- The long member of a painting robot's forearm, between a collar at the elbow's head and the wrist housing. Both will be made to suit it.
- Distance between the two shoulders that it meets: 1,553 mm.
- Three drive belts run through it, centred on its axis. Together they fill a space 72 wide and 82 high, and need 4 mm of clearance.
- Outside, the gun holder swings past with its nearest point 71 mm from the axis.
- Loads: 50 N of payload at the wrist, 130 beyond the far shoulder, should bend it by less than 1 mm. A run into the elbow's hard stop puts about 4,000 N m into it, more than the drive can. The belts press it endwise with 4,840 N.
- Every kilogram here loads two joints.
- Paint mist outside. 40 a year.

The belts set the bore. Their corners lie √(36² + 41²) = 54.5 mm from the axis, so with 4 mm of air the bore must be at least Ø117. The gun holder sets the outside, below Ø142.

Drawn 6061-T6 tube of Ø127 × 4 fits between: the Ø119 bore gives the belts 5 mm, and the holder keeps about 7. It only needs sawing to length, and weighs 6.5 kg; steel of the same size would weigh nearly three times as much.

Its second moment is 2.93 × 10⁶ mm⁴. The payload bends it by 50 × 1,683³ / (3 × 69,000 × 2.93 × 10⁶) = 0.4 mm. A run into the stop gives 4,000,000 / 46,100 = 87 MPa, and the belts add 3. That margin is needed, because the tube is welded at both ends and 6061 loses much of its temper there.

CAD program (CadQuery, mm):

```python
"""Forearm tube. It lies along x, which is measured from the elbow's axis toward the wrist; the near shoulder is at x = 301.2."""

import cadquery as cq

FOREARM_AHEAD = 1984
HEAD_FRONT = 215
TUBE_D, TUBE_WALL = 127, 4
PACKING_T = 10
SHIM_T = 1.2
COLLAR_GAP = PACKING_T + SHIM_T
COLLAR_START = HEAD_FRONT + COLLAR_GAP
TUBE_START, TUBE_END = COLLAR_START + 75, FOREARM_AHEAD - 130
length = TUBE_END - TUBE_START

result = (
    cq.Workplane("YZ")
    .workplane(offset=TUBE_START)
    .circle(TUBE_D / 2)
    .circle(TUBE_D / 2 - TUBE_WALL)
    .extrude(length)
)
```
